This part joins a robot's chassis to the slewing ring of its turning deck. The datum is the swivel axis, with Y to the rear.

- Below: four posts at (±135, ±185), each with an M10 thread.
- Above: the ring's fixed half, bore 260, with eight M8 screws on a 286 circle and two 8 mm dowels at (0, ±143).
- The ring's drive hangs below at (0, -231): pilot 50, four M5 threads on a 70 circle. Its 72 mm pinion starts 12 mm above the drive's mounting face. Tooth depth depends on this centre distance.
- In the centre: a slip ring with a 56 mm body and four M4 screws on a 68 circle.
- An M12 switch at (0, -108).
- M5 spacers: above at (±150, ±160), below at (±150, ±85).

The deck brings 2.2 kN down, a 500 N·m tilting moment and 0.9 kN at the teeth. Yearly need: 300.

One flat plate can hold everything, so the ring and its drive share one piece of steel. I use 10 mm S235, laser-cut, then machined where fits matter. The drive's pilot bore and the dowel holes are finished in one set-up, because they set the tooth depth.

The outline is a 390 mm disc with 74 mm wide arms to the posts and a tongue for the drive. The deck turns, so its tilting moment can load the posts along both axes at once. The worst post then carries 2,200 / 4 + 500 / 4 x √(1 / 0.135² + 1 / 0.185²) = 1,700 N. Over the 86 mm from the ring's screws, and counting only the arm's width, that gives 118 MPa, half of S235's yield of 235 MPa.

At 10 mm thick, the plate leaves 2 mm under the pinion. The drive's screws lie under the teeth, so their heads are countersunk. Four windows inside the ring save 2.2 kg and leave spokes for the slip ring and the switch.

The model, in build123d:

```python
"""Swivel plate."""

from math import atan, cos, degrees, hypot, radians, sin
from build123d import *

POST_X = 135
POST_Y = 185
GEAR_PILOT = 50
GEAR_CIRCLE = 70
PLATE_T = 10
PLATE_R = 195
TONGUE = (196, 120)
MODULE = 3
RING_TEETH = 132
PINION_TEETH = 22
PINION_Y = -MODULE * (RING_TEETH + PINION_TEETH) / 2
RING_BORE = 260
INNER_CIRCLE = 286
RING_SCREWS = 8
DOWEL_D = 8
SPACER_X = 150
SPACER_Y = 160
HOME_Y = -108
SLIP_D = 56
SLIP_CIRCLE = 68
HARNESS_X = 150
HARNESS_Y = 85
LEAD_IN = 0.4  # chamfer on bores
CLEAR = {3: 3.4, 4: 4.5, 5: 5.5, 6: 6.6, 8: 9, 10: 11}
DOWN = (Align.CENTER, Align.CENTER, Align.MAX)
CUT, FLIP, BOTH = Mode.SUBTRACT, Rot(180, 0, 0), (-1, 1)


def grid(dx, dy):
    """The corners of a rectangle, or the ends of a line, about the origin."""
    return [(x, y) for x in sorted({-dx / 2, dx / 2}) for y in sorted({-dy / 2, dy / 2})]


def circle(d, count, start=0):
    return [(d / 2 * cos(a), d / 2 * sin(a)) for a in (radians(start + 360 * k / count) for k in range(count))]


def at(points, z):
    return [Pos(x, y, z) for x, y in points]


def under(points, z):
    return [p * FLIP for p in at(points, z)]


def drill(places, d, depth):
    """Holes that run down the -Z of each place."""
    with Locations(*places):
        Cylinder(d / 2, depth, align=DOWN, mode=CUT)


def countersink(places, d, depth):
    """Through holes for ISO 10642 heads."""
    drill(places, CLEAR[d], depth)
    with Locations(*places):
        Cone(d / 2, 1.12 * d, 0.62 * d, align=DOWN, mode=CUT)


def lead_in(places, d):
    """The chamfer at the mouth of a bore."""
    with Locations(*places):
        Cone(d / 2 - LEAD_IN, d / 2 + LEAD_IN, 2 * LEAD_IN, align=DOWN, mode=CUT)


def sector(inner, outer, middle, arc, z=0):
    """A piece of a ring, centred so many degrees from +Y."""
    with BuildSketch(Plane.XY.offset(z)) as face:
        with BuildLine():
            a, b = (CenterArc((0, 0), r, 90 + middle - arc / 2, arc) for r in (inner, outer))
            Line(a @ 0, b @ 0)
            Line(a @ 1, b @ 1)
        make_face()
    return face.sketch


POSTS = grid(2 * POST_X, 2 * POST_Y)
SPACERS, HANGERS = grid(2 * SPACER_X, 2 * SPACER_Y), grid(2 * HARNESS_X, 2 * HARNESS_Y)
INNER_HOLES = circle(INNER_CIRCLE, RING_SCREWS, 22.5)
INNER_DOWELS = grid(0, INNER_CIRCLE)
GEAR_HOLES, SLIP_HOLES = circle(GEAR_CIRCLE, 4, 45), circle(SLIP_CIRCLE, 4)
HOME = (0, HOME_Y)

with BuildPart() as plate:
    with BuildSketch():
        Circle(PLATE_R)
        for s in BOTH:  # arms to the posts and the upper spacers
            SlotCenterToCenter(2 * hypot(POST_X, POST_Y), 74, rotation=s * degrees(atan(POST_Y / POST_X)))
        with Locations((0, PINION_Y + 20)):
            RectangleRounded(*TONGUE, 16)
        for middle in range(45, 360, 90):
            add(sector(48, RING_BORE / 2 - 6, middle, 62), mode=CUT)
        Circle(SLIP_D / 2 + 0.2, mode=CUT)
        with Locations(HOME):
            Circle(6.25, mode=CUT)
        with Locations((0, PINION_Y)):
            Circle(GEAR_PILOT / 2, mode=CUT)
    extrude(amount=PLATE_T)
    lead_in(under([(0, PINION_Y)], 0), GEAR_PILOT)
    drill(at(POSTS, PLATE_T), CLEAR[10], PLATE_T)
    drill(at(INNER_HOLES, PLATE_T), 8, PLATE_T)
    drill(at(INNER_DOWELS, PLATE_T), DOWEL_D - 0.02, PLATE_T)
    drill(at(SPACERS + HANGERS, PLATE_T), 5, PLATE_T)
    drill(at(SLIP_HOLES, PLATE_T), 4, PLATE_T)
    countersink(at([(x, PINION_Y + y) for x, y in GEAR_HOLES], PLATE_T), 5, PLATE_T)

result = plate.part
```
